Pupils press this key on a small controller with a thumb. It sits in an 8 mm square opening, with corners of 1.45 mm radius, in a lid 1.2 mm thick. The lid's inner face is 7.2 mm above the circuit board. Centred under the opening is a bought switch; its plunger stands 5 mm above the board and travels 0.25 mm. The key must not fall out, must not hold the switch down when the case is closed, and must stay proud of the lid while pressed. It is used indoors, and 20,000 are needed a year.

Between the lid and the plunger there are only 2.2 mm, and the key must be captive within them. It has a 1 mm flange, 9.5 mm square, which laps the opening by 0.75 mm on each side. A 2.4 mm pin below, 0.8 mm long, rests on the plunger. That leaves 0.4 mm of play under the lid, so closing the case never presses the switch.

The cap is 7.5 mm square, 0.25 mm clear of the opening all round, and narrows slightly upward so that it leaves the mould. It stands 0.9 mm proud at rest and 0.65 mm when pressed. Its top edge is rounded by 0.5 mm for the thumb.

ABS is stiff enough for so short a part and moulds with a clean face.

The part in CadQuery (millimetres):

```python
"""Button A, from its flange's underside, which lies 5.8 above the circuit board at rest; z points out through the lid."""

import cadquery as cq

draft = 1
pad_h = 13
pad_wall = 1.2
pad_seam = 4.6
button_w = 7.5
key_h = 5
button_play = 0.4


def pin(d, z0, z1, at=(0, 0), taper=draft):
    """A drafted round from z0, where it is d across, narrowing toward z1."""
    return (
        cq.Workplane("XY", origin=(at[0], at[1], z0))
        .circle(d / 2)
        .extrude(z1 - z0, taper=taper)
    )


pad_roof = pad_h - pad_wall


def button_outline(more=0):
    width = button_w + 2 * more
    return cq.Sketch().rect(width, width).vertices().fillet(1.2 + more).reset()


button_flange = 1
button_z = pad_roof - button_play - button_flange

reach = button_z - pad_seam - key_h
flange = cq.Workplane("XY").placeSketch(button_outline(1)).extrude(button_flange)
cap = (
    cq.Workplane("XY")
    .placeSketch(
        button_outline().moved(cq.Location(cq.Vector(0, 0, button_flange))),
        button_outline(-0.1).moved(cq.Location(cq.Vector(0, 0, 3.5))),
    )
    .loft(ruled=True)
)

result = (
    flange.union(cap)
    .faces(">Z")
    .edges()
    .fillet(0.5)
    .union(pin(2.4, 0, -reach))
)
```
